Bare, sappy stalks leave a pair of rollers and must slide out of the machine. You design the floor and right wall of the chute. A hood, already drawn, brings the roof and left wall, and its wall is trimmed to your floor.

Datum: the lower roller's axis at mid-width; y back, z up, x right. The whole head leans back, so anything falling to the rear falls 10 degrees more steeply than in these axes. Wet stalks need 60 degrees in all.

- Lower roller: 130 diameter, 124 wide. Stalks tend to cling to it and must be stripped off.
- Side plates: inner faces at x ±65.5, back to y 78.
- Flange: 3 mm aluminium, rear face at y 83, opening 135 wide with its top at z 123. Your part is fixed to it.
- Hood: left wall's inner face x -67.5; roof top z 123; end y 283.

Cleaned with alcohol. 300 a year.

The floor stands at 50 degrees in these axes, which the lean makes 60. It is folded off the right wall with a single bend, so floor and wall are one piece of 2 mm aluminium 5052, laser cut and TIG welded to hood and flange. The seams fall at the corners, out of the stalks' path.

A tongue continues the floor about 49 mm up its slope, through the flange. It ends where its underside is tangent to the roller, 2 mm off the rubber, and lifts off what clings. It is 127 mm wide, which leaves 2 mm to each side plate and covers the roller's full width.

Behind the flange the floor is 120 mm long and then stops. From its lip the wall's lower edge rises to the end of the hood, so a stalk drops free and has no long trough to lodge in.

The floor's free edge lands against the inside of the hood's left wall, ready for welding.

CAD program (OpenSCAD, mm):

```openscad
// Chute floor. With the head's lean it falls at 60 degrees, which wet stalks slide down.
//
// Drawn on its side wall: x runs to the front from the flange's rear face, y up from 125 below the lower roller's axis,
// and z to the left from the right wall's outer face. The origin is the brief's (69.5, 83, -125).

$fn = 96;

NIP_Z = 189;
SHEET = 2;
BEND_R = 2;
SCREW_X = 73.5;
SIDE_T = 16;
NIP_BACK = 78;
ROLLER_D = 130;
MODULE = 8;
TEETH = 16;
CHUTE_W = 139;
CHUTE_L = 200;
CHUTE_TOP = 248;
FLOOR_L = 120;
FLOOR_SLOPE = 50;
FLANGE_T = 3;
SCRAPER_GAP = 2;
CENTRES = MODULE * TEETH; // 2 less than the rollers' diameter, so that they press on each other at rest
LOWER_Z = NIP_Z - CENTRES / 2;
SIDE_IN = SCREW_X - SIDE_T / 2;
// From the rollers' axes
SCRAPER_R = ROLLER_D / 2 + SCRAPER_GAP;
CHUTE_BACK = NIP_BACK + SHEET + FLANGE_T;
FLOOR_TONGUE = (CHUTE_BACK - SCRAPER_R * sin(FLOOR_SLOPE)) / cos(FLOOR_SLOPE);
SILL = LOWER_Z + SCRAPER_R * cos(FLOOR_SLOPE) - FLOOR_TONGUE * sin(FLOOR_SLOPE);
FOLD = BEND_R + SHEET; // a square bend takes this off each leg
eps = 0.01;

// The floor's cross-section: x across the chute, y into it, z down the slope
module section() {
    translate([0, SILL, 0])
        rotate([0, -90, FLOOR_SLOPE])
            children();
}

down = [-cos(FLOOR_SLOPE), -sin(FLOOR_SLOPE)];
lip = [0, SILL] + down * FLOOR_L;
side = [
    [0, CHUTE_TOP],
    [0, SILL],
    lip,
    [-CHUTE_L, lip.y + (CHUTE_L + lip.x) / tan(FLOOR_SLOPE)],
    [-CHUTE_L, CHUTE_TOP],
];

module bend_room() {
    section()
        cube([2 * FOLD, 2 * FOLD, 4 * FLOOR_L], center = true);
}

module half() {
    difference() {
        linear_extrude(SHEET)
            polygon(side);
        bend_room();
    }
}

function bend_arc(r, from, to) = [
    for (i = [0:$fn / 4])
        let (a = from + (to - from) * i / ($fn / 4))
            [FOLD + r * cos(a), FOLD + r * sin(a)]
];

// The bend and the floor
module floor_sheet() {
    linear_extrude(FLOOR_L)
        polygon(concat(
            [[0, FOLD + eps]], // runs into the side wall
            bend_arc(FOLD, 180, 270),
            [[CHUTE_W - SHEET, 0], [CHUTE_W - SHEET, SHEET]],
            bend_arc(BEND_R, 270, 180),
            [[SHEET, FOLD + eps]]
        ));
}

// The tongue, up the slope from the sill
module tongue() {
    translate([CHUTE_W / 2 - (SIDE_IN - SCRAPER_GAP), 0, -FLOOR_TONGUE])
        cube([2 * (SIDE_IN - SCRAPER_GAP), SHEET, FLOOR_TONGUE + eps]);
}

union() {
    half();
    section() {
        floor_sheet();
        tongue();
    }
}
```
